Job: a weatherproof cap over the rear of a tilt drive, which sticks out of the side of a turntable's arm. Distances are from the arm's outer face.

- The arm's head is round, 166 mm in diameter.
- The drive's flange lies on it: 160.85 mm diameter, 10 mm thick, with a 0.95 mm chamfer on its edge at the arm, and five radial M2.5 threads at 5 mm, at 0°, 90°, 180°, 256° and 284°.
- An O-ring of 1 mm cord lies in the corner between flange and arm, and the cap has to squeeze it.
- Fixed parts inside reach 79.6 mm from the axis.
- A cam turns inside, and reaches 44.25 mm from the arm.
- No screws can go into the arm's face.
- IP54, outdoors, knocks in transport.
- It comes off to set the limit switches.
- Quantity: 50 a year.

The cap must go over a round flange and end flush with a round head, so it is a plain cup turned from a 6061 billet and painted. A drawn or spun cup would need a tool for 50 pieces, and its rim would still have to be machined for the seal.

Outside it is 166 mm, like the head. The 161 mm bore fits the flange and leaves a wall of 2.5 mm, with 0.9 mm of room round the fixed parts. At 47 mm long with a 2 mm floor, it clears the cam by 0.75 mm.

The bore's mouth has a 0.95 mm chamfer, which closes the corner between flange and arm into a vee and squeezes the O-ring there.

The screws are radial, and would not by themselves press the cup against the arm. Their countersunk heads do: the threads lie 5 mm from the arm and the drum's holes 5.1 mm from its rim, so the cones draw the drum home as they tighten. With both at 5 mm, they would only bring the holes into line with the threads, and an error of 0.1 mm could leave the rim 0.1 mm off the arm. Over holes 0.1 mm out of line the heads sit 0.1 mm higher, so they are sunk 0.2 mm, and end 0.1 mm below the surface. Their recesses are 5.8 mm wide, 0.2 mm more than the heads' full cones, which lie 0.1 mm off centre in them.

The screws pass through the wall on the inner side of the O-ring, and their heads bear on one side only: water could creep past them dry, and round the flange to the drive. So each head is set in soft sealant, afresh whenever the drum has been off.

The model, in CadQuery:

```python
"""Drum. The arm's outer face is at z = -30, and the drum runs from there toward -z."""

import cadquery as cq

CLEAR = {2.5: 2.9, 3: 3.4, 4: 4.5, 5: 5.5}
SINK = 2.24  # ISO 10642 head, in diameters
EDGE = 0.3
ARM_IN, ARM_OUT, HEAD_R = 147, 177, 83
ARM_T = ARM_OUT - ARM_IN
FLANGE_D = 161
FLANGE_T = 10
FLANGE_Z = -ARM_T
DRUM_L, DRUM_WALL, DRUM_FLOOR, DRUM_EDGE = 47, 2.5, 2, 1
DRUM_ANGLES, DRUM_SUNK = (0, 90, 180, 256, 284), 0.2  # countersunk screws, whose cones hold the drum home; their heads are set in soft sealant
DRUM_PULL = 0.1  # the holes lie this much farther from the arm than the flange's threads, so that the cones press the rim on the arm
DRUM_SCREW_Z = FLANGE_Z - FLANGE_T / 2 - DRUM_PULL
DRUM_VEE = 0.95


def countersunk(d, depth):
    """A screw's hole at angle 0, with its countersink and the recess over its head."""
    hole_r, sink_r = CLEAR[d] / 2, SINK * d / 2
    head_r = sink_r + DRUM_PULL  # the heads lie off centre
    return (
        cq.Workplane("XZ", origin=(HEAD_R - DRUM_SUNK, 0, DRUM_SCREW_Z))
        .polyline([
            (-depth, 0), (-depth, hole_r), (hole_r - sink_r, hole_r), (0, sink_r),
            (0, head_r), (DRUM_SUNK, head_r), (DRUM_SUNK, 0),
        ])
        .close()
        .revolve(360, (0, 0), (1, 0))
    )


DRUM_END = FLANGE_Z - DRUM_L
# Half section, as points (radius, z)
DRUM_SECTION = [
    (HEAD_R - EDGE, FLANGE_Z), (HEAD_R, FLANGE_Z - EDGE),
    (HEAD_R, DRUM_END + DRUM_EDGE), (HEAD_R - DRUM_EDGE, DRUM_END),
    (0, DRUM_END), (0, DRUM_END + DRUM_FLOOR),
    (FLANGE_D / 2, DRUM_END + DRUM_FLOOR),
    (FLANGE_D / 2, FLANGE_Z - DRUM_VEE), (FLANGE_D / 2 + DRUM_VEE, FLANGE_Z),
]

drum = cq.Workplane("XZ").polyline(DRUM_SECTION).close().revolve(360, (0, 0), (0, 1))

screw = countersunk(2.5, DRUM_WALL)
for angle in DRUM_ANGLES:
    drum = drum.cut(screw.rotate((0, 0, 0), (0, 0, 1), angle))

result = drum
```
